- Keeps crates on a belt conveyor and houses two light-barrier sensors. A robot has one on each side of its belt: 400 a year.
- Datum: the panel behind the rail, the top of the conveyor's side plate, and the belt's middle.
- From the panel to the belt's edge there are 25 mm.
- M6 screws come through the panel 150 mm to either side of the middle, 22 mm above the plate, and reach 10.4 mm past the panel.
- Sensors: 262 mm to either side, 16 mm above the plate. Body 39.7 x 17.7 mm and 15.9 mm deep from the panel; the lens, 29.7 x 9.7 mm, reaches to 19.5 mm.
- The conveyor's side plate is 600 mm long.
- Load: in a stop a 600 kg crate may press with 900 N, at worst on the rail's end.
- Crates rub along it, and hands touch it.

A crate pressing on the very end bends the rail about its nearer screw, 150 mm away: 900 × 150 = 135 N m. A 30 x 20 mm bar of 6061-T6 keeps this to about 84 MPa even with the width of the screw's hole taken off. The 20 mm depth also leaves 5 mm to the belt.

The rail is 600 mm long, like the side plate. All but the chamfers is milled from the back, so the face toward the crates shows only two windows of 30 x 10 mm. Behind each is a pocket, 40 x 18 mm and 16 mm deep. The sensor drops in from behind, and its lens stays 0.5 mm below the face, where crates can't scrape it.

The M6 threads are blind, 12 mm deep, so no screw shows. The bar's long edges are rounded by 2 mm, and the aluminium is left bare, so crates can't rub off any paint. Left sharp, the edges round its two ends and the windows' front rims could cut a hand or catch a crate, so the ends have a chamfer of 1 mm and the rims one of 0.3 mm.

The model, in CadQuery:

```python
"""Guide rail, lying on its back: z = 0 is the panel, y = -15 the top of the side plate, x = 0 the belt's middle."""

import cadquery as cq

DECK_Z = 348
DECK_T = 10
DECK_TOP = DECK_Z + DECK_T
RAIL_L, RAIL_H, RAIL_T, EYE_Y, EYE_Z, EYE_WINDOW = 600, 30, 20, 262, 454, (30, 10)
CHEEK_H = 80
CHEEK_TOP = DECK_TOP + CHEEK_H
FRAME_Y = 150
RAIL_SCREW_Z = 460
EYE_POCKET = (40, 18, 16)
PITCH = {3: 0.5, 4: 0.7, 5: 0.8, 6: 1, 8: 1.25, 10: 1.5, 12: 1.75}
BOTH = (1, -1)  # one side of the rail's middle, then the other


def drill(body, d, spots, depth):
    return body.cut(cq.Workplane("XY").pushPoints(spots).circle(d / 2).extrude(depth))


def tap(body, d, spots, depth):
    """Blind tapped holes: the core runs on three pitches."""
    body = drill(body, d, spots, depth)
    return drill(body, round(d - PITCH[d] + 0.01, 1), spots, depth + 3 * PITCH[d])


middle = CHEEK_TOP + RAIL_H / 2
eyes = [(s * EYE_Y, EYE_Z - middle) for s in BOTH]

rail = (
    cq.Workplane("XY")
    .box(RAIL_L, RAIL_H, RAIL_T, centered=(True, True, False))
    .edges("|X")
    .fillet(2)
    .faces("<X or >X")
    .edges()
    .chamfer(1)  # round both ends
)
for size, depth in ((EYE_WINDOW, RAIL_T), (EYE_POCKET[:2], EYE_POCKET[2])):
    outline = cq.Sketch().push(eyes).rect(*size).reset().vertices().fillet(4.5)
    rail = rail.cut(cq.Workplane("XY").placeSketch(outline).extrude(depth))
rail = (
    rail.faces(">Z")
    .edges()
    .filter(lambda e: abs(abs(e.Center().x) - EYE_Y) < EYE_WINDOW[0])
    .chamfer(0.3)  # the windows' front rims
)
rail = tap(rail, 6, [(s * FRAME_Y, RAIL_SCREW_Z - middle) for s in BOTH], 12)

result = rail
```
